- Job: the moving half of a hinge for an instrument's lid. Two hinges carry a lid of 1.7 N, and must also stop it at 100° open.
- Datum: the hinge axis and the middle of the hinge; mm.
- Pin: 3 diameter, fixed in the other half.
- Lid wall: a flat face parallel to the axis, 3.5 inward of it. Two M3 threads at ±8 along the axis, 12.5 from it up the wall.
- Other half: 28 long, with three knuckles 5.4 wide centred at -11.2, 0 and 11.2, radius 3.3. Its stop face runs out from the axis to radius 8.5, at 50° to the outward normal.
- Load at the stop: the resting lid gives about 70 N mm, shared by two hinges.
- Indoors, wiped with ethanol; 3,000 a year.

Knuckles, screw plate and stop can all come from one small moulding. Glass-filled nylon is stiff and runs on a steel pin without oil.

Two knuckles, 5.4 wide, fit the 5.8 gaps of the other half with 0.2 play each side. The 3.2 bore turns freely on the 3 mm pin and leaves 1.7 mm of wall.

The screw plate is 3 thick and reaches 18 from the axis, with 3.4 holes for the two screws. A ridge across the full 28 mm carries the stop face, also at 50° to the outward normal. Shut, the two faces stand 100° apart, so they meet at exactly that opening. At radius 8.5 each hinge bears 35 / 8.5 = 4 N, spread along the ridge.

CAD program (FreeCAD, mm):

```python
"""Lid leaf, about the hinge axis (X), with +Y outward. Drawn upside down: the screw plate runs down from the axis here, and up the wall on the shut lid."""

import math
import FreeCAD as App
import Part
from FreeCAD import Vector

WALL = 3
DRAFT = 1
LID_OPEN = 100
HINGE_L = 28
HINGE_OUT = 3.5
KNUCKLE_R = 3.3
HINGE_PIN = 3
LEAF_W, LEAF_HOLE_Z, LEAF_HOLE_X, STOP_R = 18, 12.5, (-8, 8), 8.5
LID_BORE = HINGE_PIN + 0.2

knuckles = (-1, 1)
bore = LID_BORE

step, stop = HINGE_L / 5, math.radians(LID_OPEN / 2)
tip = (STOP_R * math.cos(stop), -STOP_R * math.sin(stop))


def plan(y):
    """Outline of the leaf and its knuckles at y, drawn in by the draft."""
    inset = abs(y) * math.tan(math.radians(DRAFT / 2))
    side = HINGE_L / 2 - inset
    bottom, shoulder = -LEAF_W + inset, -KNUCKLE_R - 0.5 - inset
    half, top = (step - 0.2) / 2 - inset, -1 + 1.5 * KNUCKLE_R - inset
    points = [(side, shoulder), (side, bottom), (-side, bottom), (-side, shoulder)]
    for k in knuckles:
        x0, x1 = k * step - half, k * step + half
        points += [(x0, shoulder), (x0, top), (x1, top), (x1, shoulder)]
    points.append(points[0])
    return Part.makePolygon([Vector(x, y, z) for x, z in points])


leaf = Part.makeLoft([plan(-STOP_R), plan(0), plan(STOP_R)], True, True)

# side profile: knuckle, plate and stop
face, back = WALL - HINGE_OUT, -HINGE_OUT
start = (KNUCKLE_R * math.cos(stop), -KNUCKLE_R * math.sin(stop))
points = [(-KNUCKLE_R, 0), (back, -1), (back, -LEAF_W - 1), (face, -LEAF_W - 1),
          (face, tip[1] - 1.5), (tip[0], tip[1] - 0.8), tip, start]
points = [Vector(-HINGE_L, y, z) for y, z in points]
arc = Part.Arc(points[-1], Vector(-HINGE_L, 0, KNUCKLE_R), points[0]).toShape()
lines = [Part.makeLine(a, b) for a, b in zip(points, points[1:])]
profile = Part.Face(Part.Wire([arc] + lines))
leaf = leaf.common(profile.extrude(Vector(2 * HINGE_L, 0, 0)))

leaf = leaf.cut(Part.makeCylinder(bore / 2, HINGE_L, Vector(-HINGE_L / 2, 0, 0), Vector(1, 0, 0)))
for x in LEAF_HOLE_X:
    leaf = leaf.cut(Part.makeCylinder(1.7, 2 * STOP_R, Vector(x, -STOP_R, -LEAF_HOLE_Z), Vector(0, 1, 0)))

result = leaf
Part.show(result)
```
